The tail wheel of a toy robot swivels freely about an upright axis, and this part is its bearing. Heights are from the floor.
- It is held by two level shelves of 2 mm board, their middles at 47.3 and 80.8 mm, each with an 8.7 mm hole. A child pushes the shelves on from below and above.
- Spindle, entering from below: 6 mm across up to 51 mm, then tapering to 4.4 mm at 66 mm. A sprung barb of 5.3 mm starts at 77.6 mm, and a flat tip 2.4 mm across ends at 80.2 mm. The leg under it rises to 45.3 mm.
- Load: up to 1 N upward, from a wheel 16 mm off the axis.
- The swivel must turn easily without grease, and the spindle must not drop out when the robot is lifted.
- 50,000 a year.

Low friction without grease points to acetal. The upward load rests on the spindle's small tip, which bears on a 2 mm roof at 80.2 mm, so the friction of that load acts on a very short radius.

Two bores take the tilting load: 6.2 mm at the foot, 3.9 mm long, and 4.6 mm near the top, 1.5 mm long. They stand 28.6 mm apart, so 1 N at 16 mm gives only 0.56 N on each. This rubs at radii of 3 and 2.2 mm, so the bores make more friction than the tip. At a friction coefficient of 0.3, a wheel that scrubs sideways turns the leg with 0.3 N x 16 mm = 4.8 N mm; tip and bores, which also take that push, resist with about 1.7 N mm, so the swivel still turns easily. The barb snaps through the upper bore and rests 0.4 mm above it, which holds the spindle when the robot is lifted.

Outside, the ends are 9 mm across and grip in the shelves' holes. Flanges of 14 mm set the shelves apart. The mould parts along the axis, and pockets cored from one side keep walls near 1.3 mm and give the barb room. One slide forms both bores, so they stay in line.

The part in CadQuery (millimetres):

```python
"""Castor bearing. Along X, which is the height over the floor. It stands between the shelves; the leg's spindle runs in its two bores and bears on its roof."""

from math import radians, tan
import cadquery as cq

BOARD = 2
WALL = 1.5  # of the mouldings
RIB = 1.2  # thickness of a flange at its rim
DRAFT = 1
RIB_DRAFT = 0.55
LEAD_IN = 0.3
END_PLAY = 0.4
PIVOT_D = 8.5
SHELF_Z = (47.3, 80.8)
CASTOR_BEARING_D, CASTOR_FLANGE_D, CASTOR_POCKET, CASTOR_BEARING_OUT = 9, 14, 6.4, 0.4
SPINDLE_D = 6
SPINDLE_TIP_D = 4.4
SPINDLE_PLAY = 0.2
SPINDLE_BARB_L = 2.6
CASTOR_BEARING_FOOT, CASTOR_BEARING_TOP = SHELF_Z[0] - BOARD / 2 - CASTOR_BEARING_OUT, SHELF_Z[1] + BOARD / 2 + CASTOR_BEARING_OUT
LOWER_JOURNAL_TOP = SHELF_Z[0] + BOARD / 2 + WALL
SPINDLE_TOP = CASTOR_BEARING_TOP - BOARD  # the tail's weight rests on its tip
UPPER_JOURNAL_TOP = SPINDLE_TOP - SPINDLE_BARB_L - END_PLAY


def turned(points):
    """A solid of revolution about Z from its section (radius, z)."""
    return cq.Workplane("XZ").polyline(points).close().revolve(360, (0, 0, 0), (0, 1, 0))


def rib(x0, x1, y0, y1, start, end, draft=RIB_DRAFT):
    """A rib or a core blade along Z that has these sizes at start and thins toward end."""
    less = 2 * abs(end - start) * tan(radians(draft))
    return (
        cq.Workplane("XY", origin=((x0 + x1) / 2, (y0 + y1) / 2, start))
        .rect(abs(x1 - x0), abs(y1 - y0))
        .workplane(offset=end - start)
        .rect(abs(x1 - x0) - less, abs(y1 - y0) - less)
        .loft(ruled=True)
    )


def bar_pocket(x0, x1, width):
    """The core that hollows a round bar along X from its -Z side."""
    r, depth = width / 2, PIVOT_D
    flare = depth * tan(radians(DRAFT))
    return (
        cq.Workplane("YZ", origin=(x0 - 1, 0, 0))
        .moveTo(r, 0)
        .threePointArc((0, r), (-r, 0))
        .lineTo(-r - flare, -depth)
        .lineTo(r + flare, -depth)
        .close()
        .extrude(x1 - x0 + 2)
        .intersect(rib(x0 - flare / 2, x1 + flare / 2, -depth, depth, -depth, depth))
    )


def castor_bores():
    """Along Z: the two bores of the castor's bearing, each with a lead-in from below."""
    lower, upper = (SPINDLE_D + SPINDLE_PLAY) / 2, (SPINDLE_TIP_D + SPINDLE_PLAY) / 2
    foot, wall = CASTOR_BEARING_FOOT, UPPER_JOURNAL_TOP - WALL
    return turned([
        (0, foot), (lower + LEAD_IN, foot), (lower, foot + LEAD_IN), (lower, LOWER_JOURNAL_TOP + 0.5), (upper + LEAD_IN + 0.2, wall - 0.2),
        (upper, wall + LEAD_IN), (upper, UPPER_JOURNAL_TOP + 0.2), (0, UPPER_JOURNAL_TOP + 0.2),
    ])


r, flange, foot, top = CASTOR_BEARING_D / 2, CASTOR_FLANGE_D / 2, CASTOR_BEARING_FOOT, CASTOR_BEARING_TOP
low, high, wall = SHELF_Z[0] + BOARD / 2, SHELF_Z[1] - BOARD / 2, UPPER_JOURNAL_TOP - WALL
part = (
    cq.Workplane("XY")
    .polyline([
        (foot, 0), (foot, r - LEAD_IN), (foot + LEAD_IN, r), (low, r), (low, flange), (low + RIB, flange), (low + RIB + 0.1, r),
        (high - RIB - 0.1, r), (high - RIB, flange), (high, flange), (high, r), (top - LEAD_IN, r), (top, r - LEAD_IN), (top, 0),
    ])
    .close()
    .revolve(360, (0, 0, 0), (1, 0, 0))
)
for x0, x1 in ((LOWER_JOURNAL_TOP, wall), (UPPER_JOURNAL_TOP, SPINDLE_TOP)):
    part = part.cut(bar_pocket(x0, x1, CASTOR_POCKET))

result = part.cut(castor_bores().rotate((0, 0, 0), (0, 1, 0), 90))
```
